In this pneumatic rotary table's housing, 30,000 a year, two pistons with 18 mm lip seals slide at up to 10 bar for 5 million cycles and turn a 19 mm pinion. With x and z from the pinion's axis and y from the mounting base, the pistons run along z at x = ±14.25, y = 16; an 18 x 4 mm bearing starts at y = 4.5, and a 42 mm bearing rests at y = 34, over the pinion's 32 mm collar and under a ring with a 44.99 mm pilot, held by four M4 screws on a 51.5 mm circle, 30° either side of the z axis. Covers at z = ±46.5 need 3 mm air passages at (±25.5, 28.4) and M4 through screws at (±24.5, 5.2) and (±18, 30.5). The base takes M10 screws at z = ±38, or M8 from above, a 17 mm spigot and a 4 mm pin at z = -25, and 4 mm round switches slide along both sides.

Nearly everything along z has a constant section, so I extrude it in 6063-T6: 65 x 37 mm, with switch slots, air passages, screw holes and rough bores in the die. It is sawn to 93 mm and milled from four sides.

The bores are reamed to 18.03 mm and hard anodised 25 µm, which brings them to about 18.005 and gives the seals a hard track. Lead-ins of 30° to 19 mm let the seal lips in.

The small bearing's seat and the 45 mm pilot bore both open upward, so one set-up can cut them on one axis. Between them a 20 mm gear room breaks into both bores and clears the pinion by 0.5 mm. The seat and the pilot bore are finished to 17.98 and 45 mm after anodising, which takes one more clamping. Milled 0.2 mm under size first, they lose the whole coat in that cut and stay bare. Left on, the coat would close each by 0.025 mm: the 44.99 mm pilot would not enter, and the small bearing's press would grow from 0.02 to 0.045 mm.

The mounting holes are threaded M10 for 12 mm and go on at 8.5 mm, which passes an M8 screw. They leave about 1 mm of wall at a bore. The upper cover screws leave 0.4 mm, without pressure, at the collar's room.

CAD program (build123d, mm):

```python
"""Body."""

import math
from build123d import *

LENGTH, WIDTH, HEIGHT = 117, 65, 37
COVER_T = 12
BODY_L = LENGTH - 2 * COVER_T
CORNER = 1.25
LEAD_IN = 0.3
SIDES = (1, -1)
GROOVE_D, GROOVE_MOUTH, GROOVE_PITCH = 4.4, 3, 12.2
GROOVE_X = (WIDTH - GROOVE_D) / 2
FLUTE_MOUTH, FLUTE_FLOOR, FLUTE_DEPTH = 6.4, 5, 2.5
BORE_D, BORE_Y = 18, 16
BORE_REAMED_D = BORE_D + 0.03  # H9 once hard anodised
BORE_PITCH = 28.5  # leaves a wall beside the mounting holes
BORE_MOUTH_D, BORE_MOUTH_ANGLE = 19, 30  # lead-in for the seal lips
BORE_MOUTH_L = (BORE_MOUTH_D - BORE_D) / 2 / math.tan(math.radians(BORE_MOUTH_ANGLE))
PASSAGE_D = 3
BORES = [(side * BORE_PITCH / 2, BORE_Y) for side in SIDES]
GROOVE_YS = [BORE_Y - GROOVE_PITCH / 2, BORE_Y + GROOVE_PITCH / 2]
COVER_HOLE_D, COVER_MOUTH_D = 4.6, 5.4
COVER_SCREWS = [(side * x, y) for x, y in ((24.5, 5.2), (18, 30.5)) for side in SIDES]
MOUNT_PITCH, MOUNT_M, MOUNT_THREAD_L, MOUNT_HOLE_D = 76, 10, 12, 8.5
MOUNT_CBORE_D, MOUNT_CBORE_L = 14, 8.5  # for ISO 4762 M8 heads
RECESS_D, RECESS_L = 17.05, 2.5
HOLLOW_D = 9
SLOT_W, SLOT_L, SLOT_DEPTH, SLOT_AT = 4.04, 6, 4.5, 25
BASE_LEAD_IN = 0.3  # on recess and slot
PORT_X = 25.5
PORT_Y = 28.4
PORTS = [(side * PORT_X, PORT_Y) for side in SIDES]
SMALL_D = 18
SMALL_W = 4
SMALL_Y = 4.5
LARGE_Y = 34
SMALL_SEAT_D, SMALL_RELIEF_D, LARGE_RELIEF_D, RELIEF = SMALL_D - 0.02, 16, 39, 0.3
GEAR_ROOM_D, COLLAR_ROOM_D = 20, 32.8
COLLAR_T = 1
PILOT_BORE_D = 45  # finished after anodising, in one set-up with SMALL_SEAT_D
RETAINER_M, RETAINER_PCD, RETAINER_ANGLES = 4, 51.5, (60, 120, 240, 300)
RETAINER_THREAD_L = 8.2
RETAINER_DRILL_L = 9.5
PITCH = {3: 0.5, 4: 0.7, 5: 0.8, 6: 1, 10: 1.5}


def on_circle(pcd, angles):
    return [(pcd / 2 * math.cos(math.radians(a)), pcd / 2 * math.sin(math.radians(a))) for a in angles]


RETAINER_HOLES = on_circle(RETAINER_PCD, RETAINER_ANGLES)


def half_section(*points, plane=Plane.XZ):
    """The face that is revolved, as (radius, height) corners."""
    with BuildSketch(plane) as sketch:
        with BuildLine():
            Polyline(*points, close=True)
        make_face()
    return sketch.sketch


def body_outline():
    """The outside of the extruded profile."""
    with BuildSketch() as side:
        with Locations([(GROOVE_X, y) for y in GROOVE_YS]):
            Circle(GROOVE_D / 2)
            Rectangle(GROOVE_D, GROOVE_MOUTH, align=(Align.MIN, Align.CENTER))
        with Locations((WIDTH / 2, BORE_Y)):
            Polygon((0, -FLUTE_MOUTH / 2), (0, FLUTE_MOUTH / 2),
                    (-FLUTE_DEPTH, FLUTE_FLOOR / 2), (-FLUTE_DEPTH, -FLUTE_FLOOR / 2), align=None)
    with BuildSketch() as sketch:
        Rectangle(WIDTH, HEIGHT, align=(Align.CENTER, Align.MIN))
        chamfer(sketch.vertices(), CORNER)
        add(side.sketch, mode=Mode.SUBTRACT)
        mirror(side.sketch, Plane.YZ, mode=Mode.SUBTRACT)
    return sketch.sketch


base = Plane.XZ
top = Plane((0, HEIGHT, 0), x_dir=(1, 0, 0), z_dir=(0, 1, 0))
end, bore_r, mouth_r = BODY_L / 2, BORE_REAMED_D / 2, BORE_MOUTH_D / 2
gear_floor, collar_floor = SMALL_Y + SMALL_W, LARGE_Y - COLLAR_T - RELIEF
mounts = [(0, side * MOUNT_PITCH / 2) for side in SIDES]
with BuildPart() as bore:
    revolve(half_section((0, -end), (mouth_r, -end), (bore_r, BORE_MOUTH_L - end),
                         (bore_r, end - BORE_MOUTH_L), (mouth_r, end), (0, end)), Axis.Z)
with BuildPart() as body:
    with BuildSketch():
        add(body_outline())
        with Locations(COVER_SCREWS):
            Circle(COVER_HOLE_D / 2, mode=Mode.SUBTRACT)
        with Locations(PORTS):
            Circle(PASSAGE_D / 2, mode=Mode.SUBTRACT)
    extrude(amount=end, both=True)
    with Locations(BORES):
        add(bore.part, mode=Mode.SUBTRACT)
    with Locations(Location((0, 0, -end), (0, 180, 0))), Locations(COVER_SCREWS):
        CounterSinkHole(COVER_HOLE_D / 2, COVER_MOUTH_D / 2, counter_sink_angle=2 * BORE_MOUTH_ANGLE)
    # Centring recess, small bearing seat, gear room, the large bearing's shoulder and the bore for the retainer's pilot
    revolve(half_section(
        (0, 0), (RECESS_D / 2 + BASE_LEAD_IN, 0), (RECESS_D / 2, BASE_LEAD_IN), (RECESS_D / 2, RECESS_L), (HOLLOW_D / 2, RECESS_L),
        (HOLLOW_D / 2, SMALL_Y - RELIEF), (SMALL_RELIEF_D / 2, SMALL_Y - RELIEF), (SMALL_RELIEF_D / 2, SMALL_Y),
        (SMALL_SEAT_D / 2, SMALL_Y), (SMALL_SEAT_D / 2, gear_floor - LEAD_IN), (SMALL_SEAT_D / 2 + LEAD_IN, gear_floor),
        (GEAR_ROOM_D / 2, gear_floor), (GEAR_ROOM_D / 2, collar_floor), (COLLAR_ROOM_D / 2, collar_floor),
        (COLLAR_ROOM_D / 2, LARGE_Y - RELIEF), (LARGE_RELIEF_D / 2, LARGE_Y - RELIEF), (LARGE_RELIEF_D / 2, LARGE_Y),
        (PILOT_BORE_D / 2, LARGE_Y), (PILOT_BORE_D / 2, HEIGHT - LEAD_IN), (PILOT_BORE_D / 2 + LEAD_IN, HEIGHT), (0, HEIGHT),
        plane=Plane.XY), Axis.Y, mode=Mode.SUBTRACT)
    with Locations(base), Locations(mounts):
        CounterBoreHole(MOUNT_HOLE_D / 2, MOUNT_M / 2, MOUNT_THREAD_L)
    with Locations(top):
        with Locations(mounts):
            Hole(MOUNT_CBORE_D / 2, MOUNT_CBORE_L)
        with Locations(RETAINER_HOLES):
            CounterBoreHole((RETAINER_M - PITCH[RETAINER_M]) / 2, RETAINER_M / 2, RETAINER_THREAD_L, RETAINER_DRILL_L)
    with BuildSketch(base), Locations((0, -SLOT_AT)):
        SlotOverall(SLOT_L, SLOT_W, rotation=90)
    extrude(amount=-SLOT_DEPTH, mode=Mode.SUBTRACT)
    chamfer(body.edges(Select.LAST).group_by(Axis.Y)[0], BASE_LEAD_IN)

result = body.part
```
